In a parts hopper, a trough shakes on two leaning leaf springs while a magnet pulls at it. This part joins trough, springs and the magnet's armature.

Datum: the middle of the trough's screw pattern, on the trough's underside; z is up.
- Trough: M5 screws from above at (±95, ±24). Its floor lies flat on this part.
- Leaves: 70 wide, leaning 20° from upright with their tops toward +x. Their contact faces pass through x = −134.2 and +135.8 at z = −12.7. M6 screws enter square to the leaf at y = ±22.
- Armature: top face at z = −25.4, with M6 threads at (1, ±22).
- Motion: ±1 mm at 10 to 40 Hz; magnet force 150 N.
- Moving load: up to 16 kg in all.
- Mass of this part: 1.6 kg at most, since it sets the empty trough's frequency.
- Quantity: 200 a year.

The trough above and the armature below leave exactly 25.4 mm, which is a stock thickness. I take 76.2 × 25.4 mm flat bar, a little wider than the 70 mm leaves, so they bear over their full width.

Both ends are sawn at 20°. The leaves then lie flat on them without wedges, and their M6 screws enter square into threads 14 mm deep.

The material follows from the mass limit. 270 × 76.2 × 25.4 mm of 6061-T6 weighs 1.4 kg; steel would weigh 4.1 kg and slow the empty trough.

The trough's four M5 threads are 10 mm deep. The armature hangs on two M6 screws driven from above. Their heads sink 7 mm into the top, because the trough's floor has to lie flat over them.

After sawing, the bar needs only drilling, counterboring, tapping and anodising.

The part in FreeCAD (millimetres):

```python
"""Vibrator beam. The brief's datum lies at (752, 0, 248) here; the axes point the same way."""

import math
import FreeCAD as App
import Part
from FreeCAD import Vector

DOWN = Vector(0, 0, -1)
NEAR = Vector(0, -1, 0)
BOTH = (-1, 1)
PLATE_19 = 19.05
PITCH = {3: 0.5, 4: 0.7, 5: 0.8, 6: 1, 8: 1.25, 10: 1.5, 12: 1.5, 16: 1.5, 19: 1, 20: 1.5, 22: 1, 32: 1.5}
CLEAR = {3: 3.4, 4: 4.5, 5: 5.5, 6: 6.6, 8: 9, 10: 11}
COUNTERBORE = {3: 6.5, 4: 8, 5: 10, 6: 11, 8: 15, 10: 18}


def corners(dx, dy, x=0, y=0):
    return [(x + i * dx / 2, y + k * dy / 2) for i in BOTH for k in BOTH]


PLATE_TOP = PLATE_19
TROUGH_Z = 248
TROUGH_SCREWS = corners(190, 48, 752)
LEAN = 20
MASS_X = (560, 830)
MASS_SECTION = (127, 50.8)
BEAM_SECTION = (76.2, 25.4)
MASS_FOOT_H = 32
LEAF_SCREW_Y = 22
ARMATURE_X = 731
ARMATURE_SCREWS = [(ARMATURE_X + 22, k * LEAF_SCREW_Y) for k in BOTH]


def at_z(points, z):
    return [Vector(x, y, z) for x, y in points]


def holes(shape, d, points, into, depth):
    return shape.cut([Part.makeCylinder(d / 2, depth, p, into) for p in points])


def tapped(shape, m, points, into, depth):
    """Blind threads, with the tap drill three pitches deeper."""
    shape = holes(shape, m, points, into, depth)
    return holes(shape, round(m - PITCH[m], 1), points, into, depth + 3 * PITCH[m])


def counterbored(shape, m, points, into, depth, head):
    shape = holes(shape, CLEAR[m], points, into, depth)
    return holes(shape, COUNTERBORE[m], points, into, head)


TILT = math.radians(LEAN)
MASS_Z, BEAM_Z = PLATE_TOP + MASS_FOOT_H + MASS_SECTION[1] / 2, TROUGH_Z - BEAM_SECTION[1] / 2
BEAM_SHIFT = (BEAM_Z - MASS_Z) * math.tan(TILT)
THROW_WAY = Vector(-math.cos(TILT), 0, math.sin(TILT))


def leaning_bar(section, z, shift):
    """A bar with both ends sawn at the leaves' lean and tapped for their clamps."""
    width, height = section
    lean, (x0, x1) = height / 2 * math.tan(TILT), (x + shift for x in MASS_X)
    y = width / 2
    profile = Part.makePolygon([
        Vector(x0 - lean, y, z - height / 2),
        Vector(x1 - lean, y, z - height / 2),
        Vector(x1 + lean, y, z + height / 2),
        Vector(x0 + lean, y, z + height / 2),
        Vector(x0 - lean, y, z - height / 2),
    ])
    bar = Part.Face(profile).extrude(NEAR * width)
    for x, into in ((x0, THROW_WAY * -1), (x1, THROW_WAY)):
        bar = tapped(bar, 6, [Vector(x, k * LEAF_SCREW_Y, z) for k in BOTH], into, 14)
    return bar


def make_vibrator_beam():
    beam = leaning_bar(BEAM_SECTION, BEAM_Z, BEAM_SHIFT)
    beam = tapped(beam, 5, at_z(TROUGH_SCREWS, TROUGH_Z), DOWN, 10)
    return counterbored(beam, 6, at_z(ARMATURE_SCREWS, TROUGH_Z), DOWN, BEAM_SECTION[1], 7)


result = make_vibrator_beam()
Part.show(result)
```
